A tilting rotary table for milling machines needs its round work table, which turns on a plain ring way and tilts to upright. Heights are from the way.

- Work: nominal 400 mm, flat face at 55 mm, 14 mm T-slots for M12 bolts, centring aids.
- Way: radius 187 to 194 mm, oiled by hand from outside; felt seal out to 198 mm.
- Spindle: 55.02 mm nose reaching 43 mm; flange at 0 with four M10 threads at radius 40 mm.
- Worm wheel: top face at −45 mm, 290 H7 bore, six M10 screws at radius 157 mm.
- Clamp toe: 28 mm wide, 8 to 16 mm high, in to radius 193 mm, pressing down with 6.3 kN.
- A pointer reads degrees on the rim.
- Load: 500 kg level, 200 kg upright.
- Chips and coolant. 120 a year.

The table rests on a narrow way, is clamped at its rim and carries a wheel 45 mm lower. I sand cast it in GJL-300, which damps cutting vibration and slides well on an oiled way.

A skirt, radius 135 to 169 mm, reaches down to the wheel. Its 290.1 mm spigot takes the warmed wheel as a shrink fit, so the screws needn't centre it.

The clamp groove leaves an 8 mm lip. As a bare cantilever it sees 6,300 × 5.5 / (28 × 8² / 6) = 116 MPa, under the iron's 300 MPa, and the way supports part of it.

Three T-slots, 100 mm apart, are 25 mm deep. Pockets between six ribs save iron underneath and still leave 15 mm below the slots. Six turned rings help centre round work, and 360 lines mark degrees. Lines alone can't tell 40 degrees from 50, so figures 3 mm high are engraved every 10 degrees, at 23 to 26 mm: above the lines, which end at 21.8 mm, and below the oiler's hole, which starts at 27 mm, and the T-slots, which start at 30 mm. The oil hole down to the way leans inward 10 degrees to pass behind the groove.

CAD program (CadQuery, mm):

```python
"""Platen."""

import cadquery as cq
from math import cos, radians, sin

SHRINK = 0.1
POCKET_DRAFT = 2
STOCK = 4
BREAK = 0.5
FINE_BREAK = 0.2

WHEEL_WIDTH = 30
TOP = 260
WAY = 205
WORM_Z = 145
PLATEN_R, PLATEN_H, CENTRE_D = 200, TOP - WAY, 55
SLOT_XS, SLOT_W, SLOT_DEPTH, HEAD_W, HEAD_H, CROSS_DEPTH = (-100, 0, 100), 14, 25, 24, 10, 12
RING_RADII, RING_W, RING_DEPTH = range(55, 176, 24), 1.6, 1.2
RIM_GROOVE_R, RIM_GROOVE, LIP_R = 190, (8, 17), 198
TICK_D, TICK_DEPTH, TICK_LENGTHS = 1, 0.25, (2.5, 3.6, 4.8)
FIGURE_Z, FIGURE_H, FIGURE_W, FIGURE_PITCH, FIGURE_LINE = 23, 3, 1.6, 2.2, 0.4  # between the ticks and the oiler
SKIRT_R, SKIRT_IN, SPIGOT_R, SPIGOT_H = 169, 135, 145, 8  # the wheel is warmed and shrunk on the spigot
SKIRT_Z = WORM_Z + WHEEL_WIDTH / 2 - WAY
RIB_POCKETS, RIB_W, RIB_RADII, RIB_DEPTH = 6, 16, (62, 126), 15
CENTRE_SCREW_R, WHEEL_SCREW_R, WHEEL_SCREWS = 40, 157, 6
CENTRE_SCREW_D, CENTRE_SCREW_SINK = 11, (18, 11)
WHEEL_TAP_D, WHEEL_TAP_PITCH, WHEEL_TAP_DEPTH = 10, 1.5, 20  # ISO 261, coarse
SMALL_OILER, RIM_OILER_ANGLE, RIM_OILER_Z = (6, 7), 30, 30  # DIN 3410 F


def polar(r, angle, *z):
    return (r * cos(radians(angle)), r * sin(radians(angle)), *z)


def scale_marks(count, step, first=0):
    """Angle and length of each tick; every fifth and tenth is longer."""
    return [(first + k * step, TICK_LENGTHS[(k % 5 == 0) + (k % 10 == 0)]) for k in range(count)]


def engrave(body, r, z, marks):
    """Ticks on a rim of radius r, from z along the axis."""
    for length in sorted({m[1] for m in marks}):
        places = [cq.Location(polar(r + TICK_D / 2 - TICK_DEPTH, angle, 0), (0, 0, 1), angle)
                  for angle, l in marks if l == length]
        ticks = cq.Workplane("XY", origin=(0, 0, z)).pushPoints(places).circle(TICK_D / 2).extrude(length)
        body = body.cut(ticks)
    return body


def engrave_figures(body, r, z, angles):
    """Each angle in figures on a rim of radius r, from z up; they are made of straight strokes, as deep as the ticks."""
    side, middle = (FIGURE_W - FIGURE_LINE) / 2, (FIGURE_H - FIGURE_LINE) / 2
    level, upright = (FIGURE_W, FIGURE_LINE), (FIGURE_LINE, middle + FIGURE_LINE)
    strokes = [("0235689", 0, 0, level), ("2345689", 0, middle, level), ("02356789", 0, 2 * middle, level),
               ("0268", -side, 0, upright), ("013456789", side, 0, upright),
               ("045689", -side, middle, upright), ("01234789", side, middle, upright)]  # figures that have the stroke, its place and size
    for figures, across, up, (width, height) in strokes:
        places = [cq.Location(polar(r, angle, 0), (0, 0, 1), angle)
                  * cq.Location(cq.Vector(0, (k - (len(str(angle)) - 1) / 2) * FIGURE_PITCH + across, 0))
                  for angle in angles for k, figure in enumerate(str(angle)) if figure in figures]
        cuts = cq.Workplane("XY", origin=(0, 0, z + up)).pushPoints(places).rect(2 * TICK_DEPTH, width).extrude(height)
        body = body.cut(cuts)
    return body


PLATEN_MARKS = scale_marks(360, 1)
PLATEN = [(SPIGOT_R - 1, SKIRT_Z - SPIGOT_H), (SPIGOT_R + SHRINK / 2, SKIRT_Z - SPIGOT_H + 1), (SPIGOT_R + SHRINK / 2, SKIRT_Z), (SKIRT_R, SKIRT_Z), (SKIRT_R, 0), (LIP_R, 0),
          (LIP_R, RIM_GROOVE[0] - BREAK), (LIP_R - BREAK, RIM_GROOVE[0]), (RIM_GROOVE_R, RIM_GROOVE[0]), (RIM_GROOVE_R, RIM_GROOVE[1]),
          (PLATEN_R - BREAK, RIM_GROOVE[1]), (PLATEN_R, RIM_GROOVE[1] + BREAK), (PLATEN_R, PLATEN_H - BREAK), (PLATEN_R - BREAK, PLATEN_H)]
PLATEN_BORE = [(SKIRT_IN, SKIRT_Z - SPIGOT_H), (SKIRT_IN, 0), (CENTRE_D / 2 + BREAK, 0), (CENTRE_D / 2, BREAK),
               (CENTRE_D / 2, PLATEN_H - BREAK), (CENTRE_D / 2 + BREAK, PLATEN_H)]


def face_groove(middle, edge, *side):
    """Section of a groove in the platen's face, from one side as (half width, z); its mouth is chamfered."""
    half = side[-1][0]
    side = [*side, (half, PLATEN_H - edge), (half + 2 * edge, PLATEN_H + edge)]
    return [(middle + u, z) for u, z in side] + [(middle - u, z) for u, z in side[::-1]]


def t_slot(x):
    floor = PLATEN_H - SLOT_DEPTH
    return face_groove(x, BREAK, (HEAD_W / 2, floor), (HEAD_W / 2, floor + HEAD_H), (SLOT_W / 2, floor + HEAD_H))


RINGS = [face_groove(r, FINE_BREAK, (RING_W / 2, PLATEN_H - RING_DEPTH)) for r in RING_RADII]


def platen_pockets():
    """The cast hollows between the ribs under the platen."""
    plan = cq.Sketch().circle(RIB_RADII[1]).circle(RIB_RADII[0], mode="s")
    for k in range(RIB_POCKETS // 2):  # each bar makes two opposite ribs
        plan = plan.rect(4 * RIB_RADII[1], RIB_W, angle=360 * k / RIB_POCKETS, mode="s")
    plan = plan.vertices().fillet(10)
    return (
        cq.Workplane("XY", origin=(0, 0, -STOCK))
        .placeSketch(plan)
        .extrude(RIB_DEPTH + STOCK, taper=POCKET_DRAFT)
        .faces(">Z").edges().fillet(5)
    )


platen = (
    cq.Workplane("XZ")
    .polyline(PLATEN + PLATEN_BORE[::-1]).close()
    .revolve(360, (0, 0, 0), (0, 1, 0))
    .cut(platen_pockets())
)

# centring rings
rings = cq.Workplane("XZ")
for section in RINGS:
    rings = rings.polyline(section).close()
platen = platen.cut(rings.revolve(360, (0, 0, 0), (0, 1, 0)))

# the slots' ends and crossings are eased with a file, and drawn square
slots = cq.Workplane("XZ")
for x in SLOT_XS:
    slots = slots.polyline(t_slot(x)).close()
platen = platen.cut(slots.extrude(PLATEN_R + 1, both=True))

# cross slot
cross_slot = (
    cq.Workplane("YZ")
    .polyline(face_groove(0, BREAK, (SLOT_W / 2, PLATEN_H - CROSS_DEPTH))).close()
    .extrude(PLATEN_R + 1, both=True)
)
platen = platen.cut(cross_slot)

# Spindle screws
face = cq.Workplane("XY", origin=(0, 0, PLATEN_H))
platen = (
    platen.copyWorkplane(face)
    .polarArray(CENTRE_SCREW_R, 45, 360, 4)
    .cskHole(CENTRE_SCREW_D, CENTRE_SCREW_SINK[0] + 2 * BREAK, 90)
    .copyWorkplane(face)
    .polarArray(CENTRE_SCREW_R, 45, 360, 4)
    .circle(CENTRE_SCREW_SINK[0] / 2)
    .cutBlind(-CENTRE_SCREW_SINK[1])
)

# Wheel screws
skirt = cq.Workplane("XY", origin=(0, 0, SKIRT_Z))
platen = (
    platen.copyWorkplane(skirt)
    .polarArray(WHEEL_SCREW_R, 0, 360, WHEEL_SCREWS)
    .circle(WHEEL_TAP_D / 2)
    .cutBlind(WHEEL_TAP_DEPTH)
    .copyWorkplane(skirt)
    .polarArray(WHEEL_SCREW_R, 0, 360, WHEEL_SCREWS)
    .circle((WHEEL_TAP_D - WHEEL_TAP_PITCH) / 2)
    .cutBlind(WHEEL_TAP_DEPTH + 3 * WHEEL_TAP_PITCH)
)

# Oiler
oiler = (
    cq.Workplane(cq.Plane(origin=polar(PLATEN_R, RIM_OILER_ANGLE, RIM_OILER_Z), normal=polar(-1, RIM_OILER_ANGLE, 0)))
    .circle(SMALL_OILER[0] / 2)
    .extrude(26)
)
# Oil to the way
way_oil = (
    cq.Workplane(cq.Plane(origin=polar(189.5, RIM_OILER_ANGLE, -1),
                          normal=polar(-sin(radians(10)), RIM_OILER_ANGLE, cos(radians(10)))))
    .circle(3 / 2)
    .extrude(RIM_OILER_Z)
)
platen = platen.cut(oiler).cut(way_oil)

platen = engrave(platen, PLATEN_R, RIM_GROOVE[1], PLATEN_MARKS)
platen = engrave_figures(platen, PLATEN_R, FIGURE_Z, range(0, 360, 10))

result = platen
```
